A cable duct in the floor channel of a robot track is open at the top, and chips and dust must be kept out of it. The duct is a U of 1.5 mm sheet, 150 wide outside and 1,464 long, its cut edges broken by 0.3. Both its walls have 3.2 mm pilot holes, 182 and 1,282 from one end and 11.3 below the top edge, for 4.2 mm tapping screws. Fitters take the closure off to lay cables. It carries no load but its own weight. Each track has two such ducts, end to end with a gap of 2 between them, which makes 120 closures a year.

A shallow cap that grips the duct from outside sheds chips past the walls, where a flat plate would leave a seam on top. I fold it from 1.5 mm galvanised sheet with a 20 mm lip along each side, deep enough to cover the screws at 11.3 and leave metal below them.

Inside, the lips are 150.5 apart, 0.25 clear of each wall, so the lid goes on by hand. The duct's edges then bear in the inner radius of the bends and hold the lid's underside about 0.4 above them. I place the holes 12 below that underside, so they stand 0.3 lower than the pilot holes while the lid rests. They are 5 mm for a 4.2 screw, and its 0.4 of play all round takes this up; if the folding sets them lower still, the lid is lifted to the screws. The length matches the duct, and the cut edges are broken by 0.3.

Where the two lids of a track meet, a bare joint would leave a slot of 2 open on top and let chips in, and the ducts' walls have the same gap below the lips. I close both with one strip of 50 mm aluminium tape, 300 long, laid over the top and down both sides nearly to the channel's floor. It sticks to 24 of each lid, wiped free of grease first, and stays well clear of the screws at 182. Fitters peel it off to lift a lid, and put on a new strip each time the lids go back.

The part in CadQuery (millimetres):

```python
"""Duct lid."""

import cadquery as cq

DUCT_W = 150
DUCT_L = 1464
LID_LIP = 20
THIN = 1.5
LID_PLAY = 0.25
LID_SCREW_Z = -12
LID_SCREW_PITCH = 1100
EDGE_BREAK = 0.3  # brushed onto the cut edges of what is too long to tumble
SIDES = (-1, 1)

LID_HOLES = [DUCT_L / 2 + s * LID_SCREW_PITCH / 2 for s in SIDES]


def bend_radius(t):
    return t if t < 6 else 1.5 * t


def block(width, height, radius):
    """A bar along y, standing on the lip's edge, with its upper edges rounded."""
    return (
        cq.Workplane("XY", origin=(0, 0, -LID_LIP))
        .box(width, DUCT_L, height, centered=(True, False, False))
        .edges("|Y and >Z")
        .fillet(radius)
    )


def break_edges(part, size=EDGE_BREAK):
    """Chamfers the cut edges of the sheet, but not its bends or the short edges across a wall."""
    return part.edges("<Y or >Y or <Z").filter(lambda e: e.Length() > 10).chamfer(size)


# Where two lids meet, a strip of 50 mm aluminium tape closes the slot of 2; it isn't drawn
inside = DUCT_W + 2 * LID_PLAY
lid = block(inside + 2 * THIN, LID_LIP + THIN, bend_radius(THIN) + THIN).cut(
    block(inside, LID_LIP, bend_radius(THIN))
)
lid = break_edges(lid)
lid = lid.cut(
    cq.Workplane("YZ")
    .pushPoints([(y, LID_SCREW_Z) for y in LID_HOLES])
    .circle(5 / 2)
    .extrude(DUCT_W, both=True)
)

result = lid
```
